- Bridge under a roller lane that holds the lift and guides of a rising gate, which stops totes.
- Datum: middle of its top face; x across the lane, y along it, z up.
- Side rails: inner faces at x = ±378, with M5 screws at y = ±14, z = -22.
- Two plastic guide bushes at x = ±150: body 20 mm, flange 42 mm on the top face, with M4 screws 15.5 mm either side in x.
- Lift cylinder hanging in the middle: 38 mm square and 92 mm long, with M4 screws at (±14, ±14) and a 12 mm rod upward.
- The lowered gate's foot stops at z = 6. The conveyor's floor is at z = -96.
- Loads: a tote pushes the raised gate with 280 N along y, at z = 107; the cylinder lifts with up to 150 N.
- 200 a year, dry.

The push tries to roll the beam over. About its end screws it is 280 N x 129 mm = 36 N m, or 18 N m at each end. Over 28 mm of screw pitch that is about 650 N per M5 screw, which is easy for them.

The beam is a channel of 2 mm DC01, 64 mm wide and 36 mm high, fitted open side down. Its flat top seats the bush flanges, and the cylinder hangs between its sides, 2 mm above the conveyor's floor.

A tab is bent at each end to meet the rail, with holes for press-in M5 nuts, so the screws go in from outside. The bushes pass through 20.2 mm holes, which locate them, and the cylinder's rod through a free 16 mm hole. The tabs are bent before the long sides.

The press-in M4 nuts for the bush flanges sit 17 mm either side of each bush's axis, which leaves 17 - 10.1 = 6.9 mm from a nut's centre to the edge of the bush's hole. An M4 nut needs about that much. At the brief's 15.5 mm it would be 5.4 mm, and pressing the nuts in could bulge the edge that locates the bush. The bushes' designer is asked to move the screw holes in the flanges from 15.5 to 17 mm too, as the beam fits only such bushes; the 7.6 mm screw heads then reach out to 20.8 mm, and still lie within the 42 mm flange.

The part in FreeCAD (millimetres):

```python
"""Gate beam. Drawn on its back; it is fitted open side down."""

import FreeCAD as App
import Part
from FreeCAD import Vector

SKIN_T = 2
LANE = 378
GATE_BEAM_W = 64
GATE_BEAM_H = 36
GATE_BEAM_SCREW = (14, 22)
ROD_X = 150
ROD_D = 12
LINER_D = 20
LINER_HOLES = [(17, 0), (-17, 0)]  # keeps the press-in nuts 6.9 mm from the edge of the bush's hole; the bush's flange needs the same
CYLINDER_HOLES = [(x, y) for x in (-14, 14) for y in (-14, 14)]
CLEAR = {3: 3.4, 4: 4.5, 5: 5.5, 6: 6.6, 8: 9}
CLINCH = {4: 5.4, 5: 6.4, 6: 8.7}
SIDES = (1, -1)


def moved_by(points, dx, dy):
    return [(x + dx, y + dy) for x, y in points]


def level(points, z):
    return [Vector(x, y, z) for x, y in points]


def holes(points, d, depth, way=Vector(0, 0, -1)):
    """Holes that start at the points and go in along way."""
    return [Part.makeCylinder(d / 2, depth, p, way) for p in points]


def rounded_block(length, width, z, top, radius):
    """A block along x, centred on the z axis, with its two long lower edges rounded."""
    block = Part.makeBox(length, width, top - z, Vector(-length / 2, -width / 2, z))
    edges = [e for e in block.Edges
             if abs(e.CenterOfMass.z - z) < 0.001 and abs(e.CenterOfMass.y) > width / 2 - 0.001]
    return block.makeFillet(radius, edges)


def folded(length, width, height, t, radius):
    """A sheet bent to a U along x: its outside sizes, its thickness and its inside radius."""
    outside = rounded_block(length, width, 0, height, radius + t)
    inside = rounded_block(length, width - 2 * t, t, height, radius)
    return outside.cut(inside)


def closed_channel(width, height, t):
    """A channel across the lane, open toward +z, with a tab bent up at each end."""
    channel = folded(2 * (LANE - 2 * t - 1), width, height, t, t)
    tabs = folded(width - 2 * (2 * t + 1), 2 * LANE, height, t, t)
    tabs.rotate(Vector(0, 0, 0), Vector(0, 0, 1), 90)
    return channel.fuse(tabs).removeSplitter()


LINER_SCREWS = [p for s in SIDES for p in moved_by(LINER_HOLES, s * ROD_X, 0)]

beam = closed_channel(GATE_BEAM_W, GATE_BEAM_H, SKIN_T)
cuts = holes(level([(s * ROD_X, 0) for s in SIDES], SKIN_T), LINER_D + 0.2, SKIN_T)
cuts += holes(level(LINER_SCREWS, SKIN_T), CLINCH[4], SKIN_T)
cuts += holes(level([(0, 0)], SKIN_T), ROD_D + 4, SKIN_T)
cuts += holes(level(CYLINDER_HOLES, SKIN_T), CLEAR[4], SKIN_T)
cuts += holes([Vector(LANE, s * GATE_BEAM_SCREW[0], GATE_BEAM_SCREW[1]) for s in SIDES], CLINCH[5], 2 * LANE, Vector(-1, 0, 0))

result = beam.cut(cuts)
Part.show(result)
```
